A toy robot's left foot has a two-part drive housing; we need the half that carries the gears. Take its seam as zero, w inward, with (y, z) aft and up from the floor.

Steel shafts of 2 mm end at w = 11: two axles, whose 24 mm wheels reach w = 0.6, at (-27.5, 12) and (16, 12), the second gear at (-6, 16.1) and the crown wheel at (-1.7, 24.5). Their gears end at w = 6.8, except the crown wheel's pinion at 2.9. Two nylon idlers, bored 3.25 mm and lying from w = 3.3 to 6.8, turn at (-13.5, 12) and (2.1, 13.6), each pushed sideways by up to 10 N.

A motor of 20.1 x 15.1 x 25, with round bearing bosses of 6.15 x 1.7 on its face and 10 x 2.3 on its rear, lies half in here, its face 14.5 from the crown wheel's axis, leaning 13° aft. A link 2.4 mm thick with a 3.6 mm eye pushes in the seam at (-0.3, 72.5) with up to 8 N. A 4.8 mm spring of 0.5 mm wire bears at (-5.3, 62.3), pushing aft and up at 40°. The outer half brings 5 mm screw posts at (-24, 27.7) and (8.6, 69.1), 3 mm past the seam, and pegs that end 0.15 mm from the idlers and keep them from sliding off. The foot holds the axle ends in 5 mm holes, and the top of its sole lies at z = 5.8.

Quantity: 200,000 a year.

The idlers have no shafts of their own, so this half must provide them. I mould a 3 mm post for each in one piece with the housing. At the middle of the idler the lever to the post's shoulder is 1.9 mm, so 10 x 1.9 / 2.65 = 7 MPa, which is low for acetal. Acetal also runs well against nylon and greased steel, so the shafts need no bushes.

The chamber is 7.6 mm deep with 1.3 mm walls, and open below, where it ends 0.5 mm above the foot's sole. Bosses rise to 0.15 mm from each gear and set its end play. On the wheel axles they go on outside as 4.8 mm spigots for the foot.

The link's pin is moulded on, solid, and reaches 3.9 mm past the seam so that the outer half can hold its end. Half a 3.7 mm peg centres the spring.

The motor's pocket follows its flats, which stop it from turning, and has a side space for its leads. Two 7.6 mm tubes receive the outer half's posts, with the screw heads sunk on this side. Everything draws along w.

The model, in CadQuery:

```python
"""Left gear case inner.

X runs aft and Y up. The half is drawn with Z inward from the seam and mirrored at the end, so the finished part lies at Z = -w.
The planes of gears, wheels and shafts are given outward, so those on this side of the seam are negative.
"""

import math
import cadquery as cq

WALL = 1.8
DRAFT = 1.0
PIN_DRAFT = 0.5
CLEAR_D = 2.6
BOSS_D, WELL_D, TUBE_D, WELL_FLOOR = 5.0, 5.0, 7.6, 2.0
LEAD_IN = 0.4
SHIN_LINK = ((4.8, 94), (-0.3, 72.5))  # pins on thigh and gear case
LINK_PIN = 3.4
LINK_ROOM = 1.4
SPRING_AT, SPRING_LEAN, SPRING_L, SPRING_PEG = (-12.2, 56.5), 40, 9, 3.5
SPRING_D = 4.8
SPRING_WIRE = 0.5
SOLE_Z = 4
AXLES = [(-27.5, 12), (16, 12)]
WHEEL_D = 24
MODULE = 0.5
PINION_Z = 8
SECOND_Z = 30
IDLER_Z = 26
AXLE_Z = 30
REAR_IDLER_RISE, CROWN_LEAN, MOTOR_LEAN = 6.5, 27, 13  # degrees
GEAR_W, SECOND_W = (-6.8, -3.3), (-2.9, -1.1)  # planes of the gears
SHAFT_D, SHAFT_W, IDLER_POST = 2, -11, 3
CASE_WALL, CASE_W, CASE_REACH, END_PLAY = 1.3, 7.6, 3, 0.15
SHAFT_PLAIN = 4.2
MOTOR_D = 20.1
MOTOR_FLAT = 15.1
MOTOR_L = 25
MOTOR_AT = 14.5
MOTOR_NOSE, MOTOR_TAIL, MOTOR_TABS = (6.15, 1.7), (10, 2.3), 3.5  # diameter and length of its bearing bosses, its tabs off the middle


def turned(point, about, angle):
    a, du, dv = math.radians(angle), point[0] - about[0], point[1] - about[1]
    return about[0] + du * math.cos(a) - dv * math.sin(a), about[1] + du * math.sin(a) + dv * math.cos(a)


def toward(point, distance, angle):
    return turned((point[0] + distance, point[1]), point, angle)


def bearing(a, b):
    return math.degrees(math.atan2(b[1] - a[1], b[0] - a[0]))


def meeting(a, ra, b, rb, side):
    """The point ra from a and rb from b, to the left (1) or right (-1) of the line from a to b."""
    d = math.dist(a, b)
    return toward(a, ra, bearing(a, b) + side * math.degrees(math.acos((ra * ra + d * d - rb * rb) / (2 * ra * d))))


def rectangle(u0, u1, v0, v1):
    return [(u0, v0), (u1, v0), (u1, v1), (u0, v1)]


def outline(corners, w, grow=0.0):
    """A polygon of (u, v) or (u, v, radius) at height w, moved outward by grow."""
    points = [cq.Vector(c[0], c[1], 0) for c in corners]
    hand = math.copysign(1, sum(a.cross(b).z for a, b in zip(points, points[1:] + points[:1])))
    ends = []
    for k, corner in enumerate(corners):
        before = (points[k] - points[k - 1]).normalized()
        after = (points[(k + 1) % len(points)] - points[k]).normalized()
        bend = math.atan2(before.cross(after).z, before.dot(after))
        out = (before - after).normalized() * math.copysign(1, bend)
        point = points[k] + out * (hand * grow / math.cos(bend / 2))
        if len(corner) > 2:
            radius = max(corner[2] + grow * math.copysign(1, bend * hand), 0.15)
            run = radius * math.tan(abs(bend) / 2)
            middle = point - (before - after).normalized() * (radius / math.cos(bend / 2) - radius)
            ends.append((point - before * run, middle, point + after * run))
        else:
            ends.append((point,))
    path = cq.Workplane("XY", origin=(0, 0, w)).moveTo(ends[0][0].x, ends[0][0].y)
    for k, end in enumerate(ends):
        if k:
            path = path.lineTo(end[0].x, end[0].y)
        if len(end) == 3:
            path = path.threePointArc((end[1].x, end[1].y), (end[2].x, end[2].y))
    return path.close().val()


def prism(corners, w0, w1, grow=0.0, draft=DRAFT):
    """The outline at w0, narrowing toward w1 by the draft; a negative draft widens it."""
    taper = lean(abs(w1 - w0), draft)
    return cq.Workplane(obj=cq.Solid.makeLoft([outline(corners, w0, grow), outline(corners, w1, grow - taper)], True))


def post(at, d, w0, w1, draft=PIN_DRAFT, edge=0.0):
    """A round boss, pin or hole of diameter d at w0, narrowing toward w1, where its edge may be broken."""
    r1, way = d / 2 - lean(abs(w1 - w0), draft), math.copysign(1, w1 - w0)
    return spun([(0, w0), (d / 2, w0), *([(r1, w1 - way * edge), (r1 - edge, w1)] if edge else [(r1, w1)]), (0, w1)], at)


def funnel(at, d, w0, w1, edge=LEAD_IN):
    """A hole with a lead-in at its mouth w0, narrowing to diameter d at w1."""
    r = d / 2 + lean(w1 - w0, PIN_DRAFT)
    return spun([(0, w0 - 0.1), (r + edge + 0.1, w0 - 0.1), (r, w0 + edge), (d / 2, w1), (0, w1)], at)


def spun(profile, at=(0, 0)):
    """A profile of (radius, w) turned about the pull."""
    return cq.Workplane("XZ").polyline(profile).close().revolve(360, (0, 0, 0), (0, 1, 0)).translate((at[0], at[1], 0))


def placed(piece, plane):
    return cq.Workplane(obj=piece.val().moved(cq.Location(plane)))


def below():
    return cq.Workplane("XY").box(600, 800, 100).translate((0, 0, -50))


def boss(at, d=BOSS_D, start=-1.0):
    return post(at, d, start, 36, -PIN_DRAFT)


def well(at, reach):
    return post(at, WELL_D, reach + WELL_FLOOR, 45, -PIN_DRAFT)


def socket(at, reach):
    """The register and the screw's hole at the end of a tube."""
    r, top = BOSS_D / 2 + 0.08, reach + WELL_FLOOR + 0.5
    return spun([(0, reach - 3.5), (r + lean(3.5), reach - 3.5), (r, reach), (CLEAR_D / 2 + lean(2.5), reach), (CLEAR_D / 2, top), (0, top)], at)


def lean(depth, draft=DRAFT):
    return depth * math.tan(math.radians(draft))


def centres(z1, z2):
    return MODULE * (z1 + z2) / 2


IDLERS = [toward(AXLES[0], centres(AXLE_Z, IDLER_Z), 0), toward(AXLES[1], centres(AXLE_Z, IDLER_Z), 180 - REAR_IDLER_RISE)]
SECOND = meeting(IDLERS[0], centres(PINION_Z, IDLER_Z), IDLERS[1], centres(PINION_Z, IDLER_Z), 1)
CROWN_AT = toward(SECOND, centres(PINION_Z, SECOND_Z), 90 - CROWN_LEAN)
SHAFTS = [*AXLES, SECOND, CROWN_AT]
MOTOR_PLANE = cq.Plane((*toward(CROWN_AT, MOTOR_AT, 90 - MOTOR_LEAN), 0), (0, 0, 1), (*toward((0, 0), -1, 90 - MOTOR_LEAN), 0))
CASE_SCREWS = [(-24, 27.7), toward(CROWN_AT, MOTOR_AT + MOTOR_L + 6.2, 90 - MOTOR_LEAN)]


def motor_can(grow, z0, z1, draft):
    """The can of a 130 motor about +Z, its flats toward Y."""
    can = (
        cq.Workplane("XY", origin=(0, 0, z0 - 1))
        .circle(MOTOR_D / 2 + grow)
        .extrude(z1 - z0 + 2)
        .rotate((0, 0, 0), (0, 0, 1), 180)
    )
    flats = prism(rectangle(-MOTOR_FLAT / 2 - grow, MOTOR_FLAT / 2 + grow, z0, z1), -12, 12, lean(16, draft), draft)
    return can.intersect(placed(flats, cq.Plane.named("YZ")))


def along_motor(u0, u1, v0, v1):
    """A rectangle across and along the motor, from its face toward its rear."""
    face = toward(CROWN_AT, MOTOR_AT, 90 - MOTOR_LEAN)
    return [turned((face[0] + u, face[1] + v), face, -MOTOR_LEAN) for u, v in rectangle(u0, u1, v0, v1)]


SPRING_SEAT = toward(SPRING_AT, SPRING_L, SPRING_LEAN)  # on the gear case
SPRING_PLANE = cq.Plane((*SPRING_SEAT, 0), (0, 0, -1), (*toward((0, 0), 1, SPRING_LEAN + 180), 0))  # its normal along the spring

floor, r = SOLE_Z + WALL + 0.5, WHEEL_D / 2 + 0.75
(front, z), (rear, _) = AXLES
box = [(front - r, floor - 3), (rear + r, floor - 3), (rear + r, z + r, r - 0.5), (front - r, z + r, r - 0.5)]
end = -SHAFT_W
# bosses hold each gear, or gear and wheel, in its place, so the depth to which a shaft is pressed sets no gap
mouths = [END_PLAY - GEAR_W[0]] * 3 + [END_PLAY - SECOND_W[0]]
neck, nose, tail = along_motor(-4.5, 4.5, -MOTOR_AT, -1.2), MOTOR_NOSE[0] / 2 + 0.07, MOTOR_TAIL[0] / 2 + 0.1
lug = [
    *[toward(SHIN_LINK[1], 4.6, a) + (2.5,) for a in (45, 125)],
    *[toward(SPRING_SEAT, v, SPRING_LEAN + 270) for v in (-3.2, 3.2)],
    toward(SHIN_LINK[1], 14, 280),
]
peg = SPRING_D / 2 - SPRING_WIRE - 0.05
spring_peg = spun([(0, -1), (peg, -1), (peg, SPRING_PEG - 0.5), (peg - 0.5, SPRING_PEG), (0, SPRING_PEG + 0.05)])

# what the cavity gives
form = (
    prism(box, 0, CASE_W + CASE_WALL, CASE_WALL)
    .union(post(CROWN_AT, 17 + 2 * CASE_WALL, 0, CASE_W + CASE_WALL))
    .union(prism(neck, 0, CASE_W + CASE_WALL, CASE_WALL))
    .union(placed(motor_can(0.1 + CASE_WALL, -MOTOR_L - 3.9, 1.5, DRAFT), MOTOR_PLANE).cut(below()))
    .union(prism(lug, 0, LINK_ROOM + 2.6))
    .union(prism(along_motor(-1.6, 1.6, MOTOR_L + 2, MOTOR_L + 5), 0, 2.8))
)
for at in SHAFTS:
    form = form.union(post(at, BOSS_D, 0, end))
form = form.union(placed(spring_peg, SPRING_PLANE).cut(below()))
for at in CASE_SCREWS:
    form = form.union(post(at, TUBE_D, 0, CASE_REACH + WELL_FLOOR))
form = form.cut(prism(rectangle(-60, 60, -10, floor), -1, 20, draft=-DRAFT))
for at in CASE_SCREWS:
    form = form.cut(well(at, CASE_REACH))

# what the core takes out of it
motor_bosses = spun([
    (0, 2.1), (nose, 2), (nose, -1), (tail, -1),
    (tail, -MOTOR_L - MOTOR_TAIL[1] - 0.2), (0, -MOTOR_L - MOTOR_TAIL[1] - 0.35),
])
hollow = (
    prism(box, -0.5, CASE_W)
    .union(post(CROWN_AT, 17, -0.5, CASE_W))
    .union(prism(neck, -0.5, CASE_W))
    .union(placed(motor_can(0.1, -MOTOR_L - 0.1, 0.1, PIN_DRAFT), MOTOR_PLANE))
    .union(placed(motor_bosses, MOTOR_PLANE))
    .union(prism(along_motor(6.4, 11, MOTOR_L - 4.5, MOTOR_L + 5), -0.5, MOTOR_TABS + 1.6))  # for the motor's tabs and leads
    .union(prism(rectangle(SHIN_LINK[1][0] - 10, SHIN_LINK[1][0] + 4.4, SHIN_LINK[1][1] - 4.4, 85), -0.5, LINK_ROOM))
)
for at, mouth in zip(SHAFTS, mouths):
    hollow = hollow.cut(boss(at, 4.4, mouth))
hollow = hollow.cut(boss(CASE_SCREWS[0], TUBE_D - 0.3))
for at in IDLERS:
    hollow = hollow.cut(boss(at, 4.4, mouths[0])).cut(post(at, IDLER_POST + 0.04, CASE_W + 0.5, -GEAR_W[1], edge=0.3))
for at in CASE_SCREWS:
    hollow = hollow.union(socket(at, CASE_REACH))

# bores through the case, the crown's with room for the knurl as far as the shaft's plain end
bore, wide, plain = SHAFT_D / 2 + 0.07, SHAFT_D / 2 + 0.25, end - SHAFT_PLAIN + 0.3
for at, mouth in zip(SHAFTS[:3], mouths):
    hollow = hollow.union(funnel(at, 2 * bore, mouth, end + 0.5, 0.3))
mouth = mouths[3]
hollow = hollow.union(spun([
    (0, mouth - 0.1), (wide + 0.5, mouth - 0.1), (wide + 0.1, mouth + 0.3), (wide, plain - 0.3),
    (bore + 0.03, plain), (bore, end + 0.5), (0, end + 0.5),
], CROWN_AT))

# what reaches across the parting
link_pin = post(SHIN_LINK[1], LINK_PIN + 0.03, LINK_ROOM + 0.5, -LINK_ROOM - 2.5, edge=LEAD_IN)

result = form.cut(hollow).union(link_pin).mirror("XY")
```
